The suction fan of a robot vacuum needs a front cover that leads air into the impeller and keeps fingers out when the dust bin is removed. Distances count from the front face of the fan's housing toward the bin, about the fan's axis.

The impeller is 51 mm across, turns at 36,000 rpm, and its blades end at 14.2 mm. The housing is 62 mm across, with four screw bosses 34.4 mm from the axis, at 45 degrees to the vertical, for 2.2 mm screws. Air leaves through its face between radii of 21.5 and 28 mm. The bin's wall is at 19.7 mm; a foam ring, 46 by 34 mm across and 4 mm thick, seals against it and should be squeezed by about 1 mm. The chassis floor lies 32 mm below the axis and a bridge 32.5 mm above it. Guard gaps may not exceed 5 mm. Pressure across the part is at most 11 kPa. 100,000 a year.

The shroud is a shallow ABS cup, 62 mm across and 16.9 mm deep, with walls of 2.1 mm. Its inner face stands 0.6 mm off the blades, close enough to limit leakage back over their tips. About 3 mm is left round the impeller, so air can turn past its disc to the openings in the housing.

The eye is 29 mm across. A 7 mm hub, and one ring and eight spokes 1.2 mm wide, guard it. The two ring-shaped gaps are 4.9 mm wide, under the limit, and thin bars cost the least air.

The front stays flat round the eye to seat the foam ring, with 2.8 mm left for its 4 mm.

Four ears take the screws. At 45 degrees they reach only 27 mm up and down, less than the cup itself, so they need no extra height. At 11 kPa the cup is pushed with at most 33 N, about 8 N a screw.

Everything draws along the axis, and the mould parts at the ears.

CAD program (CadQuery, mm):

```python
"""Fan shroud. z runs along the fan's axis, away from the bin; the housing's front face lies at z = 50.9."""

import math
import cadquery as cq

SMALL_CLEAR = 2.4
FAN_R = 31
FAN_W = (34, 50.9)
FAN_EYE = 14.5
SCREW_R = FAN_R + 3.4

w0, w1 = FAN_W

shroud = (
    cq.Workplane("XZ")
    .polyline([
        (FAN_EYE, w0),
        (FAN_R - 0.2, w0),
        (FAN_R, w1),
        (FAN_R - 2.1, w1),
        (FAN_R - 2.3, w0 + 2.1),
        (FAN_EYE, w0 + 2.1),
    ])
    .close()
    .revolve(360, (0, 0, 0), (0, 1, 0))
)
shroud = shroud.faces("<Z").edges(cq.selectors.RadiusNthSelector(-1)).fillet(3)
shroud = shroud.faces("|Z").faces("<Z[1]").edges(cq.selectors.RadiusNthSelector(-1)).fillet(1)

# finger guard: no gap is wider than 5
guard = cq.Workplane("XY", origin=(0, 0, w0))
hub = guard.circle(7 / 2).extrude(2.1)
ring = guard.circle(19.2 / 2).circle(16.8 / 2).extrude(2.1)
spokes = guard.polarArray((3 + FAN_EYE + 1) / 2, 0, 360, 8).rect(FAN_EYE + 1 - 3, 1.2).extrude(2.1)
shroud = shroud.union(spokes.union(hub).union(ring))

# screw lugs: two circles with tangents between them
inner_r = SCREW_R * 0.92
c = (3.2 - 2.8) / (SCREW_R - inner_r)
s = math.sqrt(1 - c**2)
lug = (
    cq.Workplane("XY", origin=(0, 0, w1 - 2))
    .moveTo(SCREW_R + 2.8 * c, -2.8 * s)
    .threePointArc((SCREW_R + 2.8, 0), (SCREW_R + 2.8 * c, 2.8 * s))
    .lineTo(inner_r + 3.2 * c, 3.2 * s)
    .threePointArc((inner_r - 3.2, 0), (inner_r + 3.2 * c, -3.2 * s))
    .close()
    .extrude(2)
    .cut(cq.Workplane("XY", origin=(0, 0, w0)).circle(FAN_R - 1).extrude(w1 + 1 - w0))
)
for k in range(4):
    shroud = shroud.union(lug.rotate((0, 0, 0), (0, 0, 1), 45 + 90 * k))

screws = (
    cq.Workplane("XY", origin=(0, 0, w1 - 3))
    .polarArray(SCREW_R, 45, 360, 4)
    .circle(SMALL_CLEAR / 2)
    .extrude(4)
)

result = shroud.cut(screws)
```
